This bed joins a surface grinder's stand, column and cross slide. Heights are from its underside, x from its midplane, y backward from the wheel's back.

- Stand: round-edged top, 386 wide, y -232 to 385. An oil pan is sunk in it, 330 wide from y -148 to 270.
- Column: foot 260 wide at height 115, from y 225 back.
- Saddle: two 90 degree male vees 316 apart, pointing at height 84. Travel 197, underside at 104. Its feed nut, 48 wide and 50 long, hangs below; its middle must stop at y -75 and 122.
- Two sprung straps on the saddle each press up with 715 N over 96 mm, at x 177.5, height 88, between y -143 and 154.
- Feed screw: axis at height 51; bracket with 44 spigot and 80 flange at y -200.
- Oil: manifold on the left side at y 170, height 32. Drains come down from the column's foot at x -72, y 253, and from the hood on the column's front at x 112.5, y 195.
- Screwed-on plates close both ends of the vees. A strip for the saddle's lock stands off the right side, on screws at y -175 and 2, height 52.

One vee can carry 3.5 kN plus the saddle's weight. Oil must drain down. Dusty; keep it light. 300 a year.

The bed has to hold two long vees true to the column without much weight. I sand cast it in GJL-300, mill the seats, and grind vees and ledges. It is 368 wide and 102 high, hollow from below, with 1 degree of draft outside. The deck is at least 18 thick, and 13 of iron stays under each vee's oil channel.

A groove 10 high in each side leaves a ledge for the straps. It runs 25 past their travel at both ends, so that a grinding wheel can run out. The ledge is thinnest, 7.07, between groove and vee: 715 x 8 / (96 x 7.07² / 6) = 7 N/mm², little for iron.

The deck's opening is 68 x 247. Less the nut's 50 that leaves 197, so its ends are the travel stops. The column stands on two pads, 13 above the deck, so only these are milled for it. Holes of 5 drain the vees.

The model, in FreeCAD:

```python
"""Bed."""

import FreeCAD as App
import Part
from FreeCAD import Vector
from math import cos, radians, sin, tan

UP, DOWN = Vector(0, 0, 1), Vector(0, 0, -1)
RIGHT, LEFT = Vector(1, 0, 0), Vector(-1, 0, 0)
BACK, FRONT = Vector(0, 1, 0), Vector(0, -1, 0)
SIDES = (-1, 1)
PITCH = {3: 0.5, 4: 0.7, 5: 0.8, 6: 1, 8: 1.25, 10: 1.5, 12: 1.75, 16: 2}
CLEAR = {3: 3.4, 4: 4.5, 5: 5.5, 6: 6.6, 8: 9, 10: 11, 12: 13.5}
COUNTERBORE = {4: 8, 5: 10, 6: 11, 8: 15, 12: 20}
PIN_PRESS = 0.015
EDGE_BREAK, SKIN_BREAK = 0.5, 1  # chamfers where a hand meets a casting: between two cut faces, and against the cast skin
BED_HALF, BED_FRONT, BED_BACK = 184, -205, 375
BED_H, BED_PAD = 102, 115
BED_DECK_IN = 1.8  # what the draft takes off each side at the deck
BED_BOLTS, BED_BOLT_SEAT = [(s * 108, y) for y in (-178, 304) for s in SIDES], 80
BED_PAD_IN = 60
BED_DECK, BED_EYES = 18, [(s * 76, 100) for s in SIDES]  # M12 for eye bolts, plugged once the bed is down
VEE_X, VEE_DEPTH = 158, 18
BED_SEAT, BED_SIDE, BED_END, CROSS_Z = -200, 180, 371, 51  # machined seats in front, at the sides and behind
END_HOLES = [(s * VEE_X, z) for z in (20, 73) for s in SIDES]
VEE_DRAINS = [(s * VEE_X, k * 100) for s in SIDES for k in SIDES]
LEDGE_X, LEDGE_T = 172, 14  # the root and the thickness of the ledges that the saddle's keeps hook under
LEDGE_RUNOUT = 25  # for the saucer wheel that grinds them
LOCK_STRIP_HOLES = [(y, 52) for y in (-175, 2)]
CROSS_MIN, CROSS_MAX = -115, 82
SADDLE_H = 72
CROSS_NUT_Y = 40
CROSS_NUT_L = 50
CROSS_CIRCLE = 62
PILOT_D = 44
BRACKET_FLANGE_D = 80
KEEP_Y = 22
KEEP_L = 100
BED_MANIFOLD = (170, 32)
MANIFOLD_HOLES = {3: (-22, 22), 5: (-34, 34)}  # by the number of outlets
ELBOW_RISE = 9.5
CAGE_STOP_Z, CAGE_STOP_HOLES = SADDLE_H - 29, (-10, 10)
COLUMN_Y = 225
COLUMN_FOOT = 130
COLUMN_BOLTS = [(s * 84, y) for y in (45, 112) for s in SIDES]
COLUMN_DOWELS = [(-110, 22), (110, 128)]
DOWEL_D = 8
DOWEL_IN = 14
HOOD_HALF = 104
COLUMN_DRAIN = (-72, 28)
ELBOW_Y = -30
HOOD_TAIL = (HOOD_HALF - 1 + ELBOW_RISE, COLUMN_Y + ELBOW_Y)  # where the hood's drain tube enters the bed
TAIL_D = 10


def ring(d, count, start=0):
    return [(d / 2 * cos(radians(start + 360 * k / count)), d / 2 * sin(radians(start + 360 * k / count))) for k in range(count)]


def outline(points, z=0, inset=0):
    """A closed wire through (u, v) or (u, v, corner radius); inset draws in a counterclockwise one with rounded corners."""
    corners = []
    for before, point, after in zip(points[-1:] + points[:-1], points, points[1:] + points[:1]):
        at = Vector(point[0], point[1], z)
        if len(point) == 3 and point[2]:
            a = (at - Vector(before[0], before[1], z)).normalize()
            b = (Vector(after[0], after[1], z) - at).normalize()
            radius = point[2] if a.cross(b).z > 0 else -point[2]
            normal_a, normal_b = Vector(-a.y, a.x, 0), Vector(-b.y, b.x, 0)
            centre = at + (normal_a + normal_b) * (radius / (1 + normal_a.dot(normal_b)))
            middle = (normal_a + normal_b).normalize()
            corners.append([centre - n * (radius - inset) for n in (normal_a, middle, normal_b)])
        else:
            corners.append([at])
    edges = []
    for corner, following in zip(corners, corners[1:] + corners[:1]):
        if len(corner) == 3:
            edges.append(Part.Arc(*corner).toShape())
        edges.append(Part.makeLine(corner[-1], following[0]))
    return Part.Wire(edges)


def frame(u0, u1, v0, v1, radius=0):
    return [(u0, v0, radius), (u1, v0, radius), (u1, v1, radius), (u0, v1, radius)]


def mirrored(half):
    """An outline from its right half."""
    return half + [(-u, *rest) for u, *rest in half[::-1]]


def prism(axis, start, end, points):
    """Extrudes an outline along X (drawn in y, z), Y (x, z) or Z (x, y)."""
    way, turn = {
        "X": (RIGHT, App.Rotation(Vector(1, 1, 1), 120)),
        "Y": (BACK, App.Rotation(Vector(1, 0, 0), 90)),
        "Z": (UP, App.Rotation()),
    }[axis]
    face = Part.Face(outline(points))
    face.Placement = App.Placement(way * start, turn)
    return face.extrude(way * (end - start))


def drafted(z0, z1, points, radius=0, draft=1):
    """A cast body or pocket: its outline lies at z0, it narrows toward z1, and its far edges are rounded."""
    far = outline(points, z1, (z1 - z0) * tan(radians(draft)))
    body = Part.makeLoft([outline(points, z0), far], True, True)
    if radius:
        body = body.makeFillet(radius, [e for e in body.Edges if abs(e.CenterOfMass.z - z1) < 0.001])
    return body


def holes(places, way, d, depth):
    return [Part.makeCylinder(d / 2, depth, Vector(*at), way) for at in places]


def edge_break(axis, span, at, toward, size=EDGE_BREAK):
    """The run of a chamfer mill along an axis: the edge lies at (u, v), and toward gives the signs of the way in which it points."""
    section = [(at[0] + toward[0] * size * u, at[1] + toward[1] * size * v) for u, v in ((-2, 1), (1, 1), (1, -2))]
    return prism(axis, *sorted(span), section)


NUT_OPENING = (-34, 34, CROSS_MIN + CROSS_NUT_Y - CROSS_NUT_L / 2, CROSS_MAX + CROSS_NUT_Y + CROSS_NUT_L / 2)
MANIFOLD_SEAT = frame(BED_MANIFOLD[0] - 42, BED_MANIFOLD[0] + 42, BED_MANIFOLD[1] - 14, BED_MANIFOLD[1] + 28, 8)
KEEP_GROOVE = frame(CROSS_MIN + KEEP_Y - KEEP_L / 2 - LEDGE_RUNOUT, CROSS_MAX + KEEP_Y + KEEP_L / 2 + LEDGE_RUNOUT, BED_H - LEDGE_T - 10, BED_H - LEDGE_T, 4)
VEE_STOP_Z = BED_H - SADDLE_H + CAGE_STOP_Z
VEE_STOP_SEATS = [frame(s * (VEE_X - 20), s * (BED_HALF + 10), VEE_STOP_Z - 9, BED_H + 10, 4) for s in SIDES]


def bed_deck():
    """The plan of all that lies lower than the column's two pads."""
    out, past = BED_HALF + 50, BED_BACK + 50
    half = [(out, BED_FRONT - 50, 25), (out, past, 25), (COLUMN_FOOT, past, 25), (COLUMN_FOOT, COLUMN_Y, 8), (BED_PAD_IN, COLUMN_Y, 8), (BED_PAD_IN, past, 25)]
    return mirrored(half)


def bed_vee(x):
    """A 90 degree vee with an oil channel in its root."""
    root, half = BED_H - VEE_DEPTH, [(3, -1), (3, 3), (VEE_DEPTH, VEE_DEPTH)]
    return [(x + u, root + v) for u, v in half] + [(x - u, root + v) for u, v in half[::-1]]


def cast_bed():
    bed = drafted(0, BED_PAD, frame(-BED_HALF, BED_HALF, BED_FRONT, BED_BACK, 15))
    bed = bed.cut(prism("Z", BED_H, BED_PAD, bed_deck()))
    # rooms between the ribs, open below
    half = [(74, BED_FRONT + 26, 15), (108, -145, 15), (108, 165, 15)]
    rooms = [drafted(0, BED_H - BED_DECK, mirrored(half), 6, 1.5)]
    rooms.append(drafted(0, BED_H - 26, frame(-88, 88, 181, BED_BACK - 22, 15), 6, 1.5))
    for s in SIDES:
        x0, x1 = sorted((s * 123, s * (BED_HALF - 21)))
        for y0, y1 in ((BED_FRONT + 24, -22), (-8, 150), (166, BED_BACK - 22)):
            rooms.append(drafted(0, BED_H - 32, frame(x0, x1, y0, y1, 12), 6, 1.5))
    return bed.cut(rooms)


BRACKET_SCREWS = ring(CROSS_CIRCLE, 4, 45)
BED_THREADS = {
    "manifold": ([(-BED_SIDE, BED_MANIFOLD[0] + u, BED_MANIFOLD[1]) for u in MANIFOLD_HOLES[3]], RIGHT, 5, 11),
    "cross bracket": ([(x, BED_SEAT, CROSS_Z + z) for x, z in BRACKET_SCREWS], BACK, 6, 15),
    "column": ([(x, COLUMN_Y + y, BED_PAD) for x, y in COLUMN_BOLTS], DOWN, 12, 28),
    "lock strip": ([(BED_SIDE, y, z) for y, z in LOCK_STRIP_HOLES], LEFT, 6, 13),
    "vee stops": ([(s * VEE_X + u, BED_SEAT, VEE_STOP_Z) for s in SIDES for u in CAGE_STOP_HOLES], BACK, 4, 9),
    "end plate": ([(x, BED_END, z) for x, z in END_HOLES], FRONT, 5, 11),
}
BED_DRAINS = [([(x, y, BED_H - VEE_DEPTH) for x, y in VEE_DRAINS], 5, 20), ([(*HOOD_TAIL, BED_H)], TAIL_D, BED_H + 1), ([(COLUMN_DRAIN[0], COLUMN_Y + COLUMN_DRAIN[1], BED_PAD)], 8, 42)]


def bed_breaks():
    """The edges of its deck, at both sides and in front."""
    half, front = BED_HALF - BED_DECK_IN, BED_FRONT + BED_DECK_IN
    sides = [edge_break("Y", (BED_FRONT, BED_BACK), (s * half, BED_H), (s, 1), SKIN_BREAK) for s in SIDES]
    return sides + [edge_break("X", (-VEE_X, VEE_X), (front, BED_H), (-1, 1), SKIN_BREAK)]


bed = cast_bed()
for s in SIDES:
    bed = bed.cut(prism("Y", BED_FRONT, BED_BACK, bed_vee(s * VEE_X)))
    bed = bed.cut(prism("X", s * LEDGE_X, s * BED_HALF, KEEP_GROOVE))
bed = bed.cut(prism("Z", BED_H - BED_DECK - 6, BED_H, frame(*NUT_OPENING, 10)))
bed = bed.cut(Part.makeBox(2 * BED_HALF, BED_BACK - BED_END, BED_PAD, Vector(-BED_HALF, BED_END, 0)))
bed = bed.cut(prism("X", -BED_HALF - 1, -BED_SIDE, MANIFOLD_SEAT))
for seat in VEE_STOP_SEATS:
    bed = bed.cut(prism("Y", BED_FRONT, BED_SEAT, seat))
bed = bed.cut(holes([(BED_SIDE, y, z) for y, z in LOCK_STRIP_HOLES], RIGHT, 14, BED_HALF - BED_SIDE))
for places, d, depth in BED_DRAINS:
    bed = bed.cut(holes(places, DOWN, d, depth))
bed = bed.cut(holes([(0, BED_SEAT, CROSS_Z)], FRONT, BRACKET_FLANGE_D + 2, 6))
bed = bed.cut(holes([(0, BED_SEAT, CROSS_Z)], BACK, PILOT_D, 30))
bolts = [(x, y, BED_PAD) for x, y in BED_BOLTS]
bed = bed.cut(holes(bolts, DOWN, CLEAR[12], BED_PAD))
bed = bed.cut(holes(bolts, DOWN, COUNTERBORE[12], BED_PAD - BED_BOLT_SEAT))
bed = bed.cut(holes([(x, y, BED_H) for x, y in BED_EYES], DOWN, 12, BED_DECK))
bed = bed.cut(holes([(x, COLUMN_Y + y, BED_PAD) for x, y in COLUMN_DOWELS], DOWN, DOWEL_D - PIN_PRESS, DOWEL_IN))
# what drill and tap take out; the tap drill runs three pitches deeper
for places, way, d, depth in BED_THREADS.values():
    bed = bed.cut(holes(places, way, d, depth))
    bed = bed.cut(holes(places, way, round(d - PITCH[d], 1), depth + 3 * PITCH[d]))
for run in bed_breaks():
    bed = bed.cut(run)

result = bed.removeSplitter()
Part.show(result)
```
